- Guides a cylinder's outer sealing band back onto the barrel behind a moving carrier, and closes the carrier's end against dust.
- Datum: bore axis and the carrier's middle; x outward, z upward.
- The barrel's top is at z = 19.5. The band is steel, 15.6 mm wide and 0.15 mm thick. It slopes down at 7° and lands at about x = 57, in a recess 16 mm wide and 0.2 mm deep in the barrel's top.
- The carrier's underside is cut away from x = 53.5 outward, up to z = 22.8. It has two Ø2.5 holes there, 4 mm deep, at x = 56, y = ±12.
- The carrier is 33 mm wide. Its band way is 16.4 mm wide and open up to z = 25.5.
- A 1.5 mm O-ring passes round the outer end at x = 58.2 and along the carrier's sides at y = ±15.5, resting on the barrel.
- The piston may tilt slightly; this piece must not carry it.
- Up to 1 m/s, dry dust; 6,000 a year.
- Fixed covers limit it to x = 62.

Steel band sliding at 1 m/s calls for a smooth, forgiving surface, so the wiper is moulded in acetal.

A tongue 15.4 mm wide and 1 mm thick reaches inward to x = 47.3, where the band is still in the air. Its leading lower edge has a 0.7 mm radius, so the band meets no corner.

The underside stays at z = 20, 0.5 mm off the barrel. Tilt therefore goes to the piston's own bearings. The O-ring makes the final contact: it runs round the heel, under a ledge at z = 21, lays the band down and sweeps the barrel. It doesn't press on the band once that lies in its recess: the band's top is then at 19.5 − 0.2 + 0.15 = 19.45, and the ring's underside at 21 − 1.5 = 19.5. Fine dust can pass through this 0.05 mm gap.

An upright wall, 16 mm wide, closes the carrier's band way with 0.2 mm of play at each side. Two ribbed pegs crush into the Ø2.5 holes. They only need to hold during assembly, because the barrel below keeps the wiper in place.

The model, in build123d:

```python
"""Band wiper. Its tongue rides on the outer band where that is still in the air. It stays 0.5 off the barrel, so the piston's own bearings take its tilt.
Its pegs are pushed into the carrier, and the wiper O-ring, which lays the band down, runs round its heel."""

from build123d import *

LEAD_IN = 0.3
ROOT_R = 0.5  # small radius on mouldings
BARREL_W = 40
BARREL_H = 39.5
BARREL_TOP = BARREL_H - BARREL_W / 2
OUTER_W = 15.6
YOKE_Z1 = 25.5
BAND_WAY_W = 16.4
PEG_D = 2.5
PEG_L = 3
PEG_GRIP = 0.1
PEG_RIBS, PEG_FLUTE_D, PEG_FLUTE_R = 8, 0.8, 1.5
CARRIER_W = 33
CARRIER_Z0 = 20
LOOP_CORD, LOOP_Y, LOOP_X, LOOP_CORNER_R = 1.5, 15.5, 58.2, 3
LOOP_TOP = BARREL_TOP + LOOP_CORD
WIPER_X0, WIPER_X1, WIPER_TOP = 53.5, 59.2, 22.8
WIPER_TONGUE_X, WIPER_TONGUE_R = 47.3, 0.7
WIPER_PEG_X = 56
WIPER_PEG_Y = 12
WIPER_WALL = 1.6
WIPER_PLAY = 0.2
BOTTOM = (Align.CENTER, Align.CENTER, Align.MIN)


def ribbed_peg():
    """Its ribs crush in a reamed hole. They hold a piece for assembly; in use the barrel keeps it in."""
    with BuildPart() as peg:
        Cylinder((PEG_D + PEG_GRIP) / 2, PEG_L, align=BOTTOM)
        chamfer(peg.edges().group_by(Axis.Z)[-1], LEAD_IN)
        with PolarLocations(PEG_FLUTE_R, PEG_RIBS):
            Cylinder(PEG_FLUTE_D / 2, PEG_L, align=BOTTOM, mode=Mode.SUBTRACT)
    return peg.part


heel_x, heel_w = LOOP_X - LOOP_CORD / 2, 2 * LOOP_Y - LOOP_CORD
peg = ribbed_peg()
with BuildPart() as wiper:
    for z0, z1, x1, width, corner in ((LOOP_TOP, WIPER_TOP, WIPER_X1, CARRIER_W, 2 * ROOT_R),
                                      (CARRIER_Z0, LOOP_TOP, heel_x, heel_w, LOOP_CORNER_R - LOOP_CORD / 2),
                                      (WIPER_TOP, YOKE_Z1 - WIPER_PLAY, WIPER_X0 + WIPER_PLAY + WIPER_WALL, BAND_WAY_W - 2 * WIPER_PLAY, ROOT_R)):
        with BuildSketch(Plane.XY.offset(z0)) as plan:
            with Locations((x1, 0)):
                Rectangle(x1 - WIPER_X0 - WIPER_PLAY, width, align=(Align.MAX, Align.CENTER))
            fillet(plan.vertices().group_by(Axis.X)[-1], corner)
        extrude(amount=z1 - z0)
    with BuildSketch(Plane.XZ) as tongue:
        with Locations((WIPER_TONGUE_X, CARRIER_Z0)):
            Rectangle(heel_x - WIPER_TONGUE_X, LOOP_TOP - CARRIER_Z0, align=Align.MIN)
        fillet(tongue.vertices().sort_by_distance((WIPER_TONGUE_X, CARRIER_Z0, 0))[0], WIPER_TONGUE_R)
    extrude(amount=(OUTER_W - WIPER_PLAY) / 2, both=True)
    with Locations((WIPER_PEG_X, 0, WIPER_TOP)), GridLocations(0, 2 * WIPER_PEG_Y, 1, 2):
        add(peg)

result = wiper.part
```
